Two wire ropes lift a grill's grate. This part ties one rope to the sleeve that guides the grate on its post. Datum: the sleeve's inner face and its top edge.

- The sleeve is 304 stainless steel tube, 1.5 mm wall; the part is fixed to it for good.
- The rope is 3 mm stainless steel, 7 x 19, ending in a loop closed by a pressed ferrule. An owner must be able to unhook the loop from a slack rope, and it must not come off under load.
- The drum lets the rope off 44 to 52 mm inwards of the face and at least 125 mm above the top edge, so the pull leans up to about 13° inwards.
- Load: 209 N, or 418 N if one rope takes it all.
- Cooking bars lie 82 mm below the top edge.
- Heat, fat, rain. 600 a year.

The loop has to come off by hand but stay on under load, and the pull is always upwards. So the lug is a plate with an 8 mm eye and a 4 mm slot that runs from the eye down to the lower edge. A slack 3 mm rope slips out through the slot; a taut one bears on the top of the eye, away from it.

The plate is 4 mm 304, 45 x 45 mm, laser cut and tumbled. One 45 mm edge is welded to the sleeve. The eye sits 22.5 mm from that edge, so 418 N makes 9.4 Nm, or about 7 MPa along the weld. Almost 6 mm of metal is left above the eye's countersunk mouth.

A sharp laser edge would cut the strands where the loop bends. The eye is therefore countersunk to 10.4 mm from both sides. The free corners are rounded to 4 mm.

The model, in FreeCAD:

```python
"""Rope lug."""

import FreeCAD as App
import Part
from FreeCAD import Vector

PLATE = 4
EYE_D = 8
EYE_MOUTH = 10.4
LUG = 45
LUG_EYE = 11


def rope_lug_blank():
    slot = Part.makeBox(4, PLATE, LUG, Vector(LUG / 2 - 2, -PLATE / 2, -LUG_EYE - LUG))
    plate = Part.makeBox(LUG, PLATE, LUG, Vector(0, -PLATE / 2, -LUG))
    corners = [
        e
        for e in plate.Edges
        if e.CenterOfMass.x > LUG - 0.001 and abs(e.tangentAt(e.FirstParameter).y) > 0.999
    ]
    return plate.makeFillet(4, corners).cut(slot)


SIDES = (-1, 1)

lug = rope_lug_blank()
lug = lug.cut(
    Part.makeCylinder(EYE_D / 2, PLATE, Vector(LUG / 2, -PLATE / 2, -LUG_EYE), Vector(0, 1, 0))
)
for y in SIDES:
    # 90 degree countersink, as deep as its mouth radius
    mouth = Vector(LUG / 2, y * PLATE / 2, -LUG_EYE)
    lug = lug.cut(Part.makeCone(EYE_MOUTH / 2, 0, EYE_MOUTH / 2, mouth, Vector(0, -y, 0)))

result = lug
Part.show(result)
```
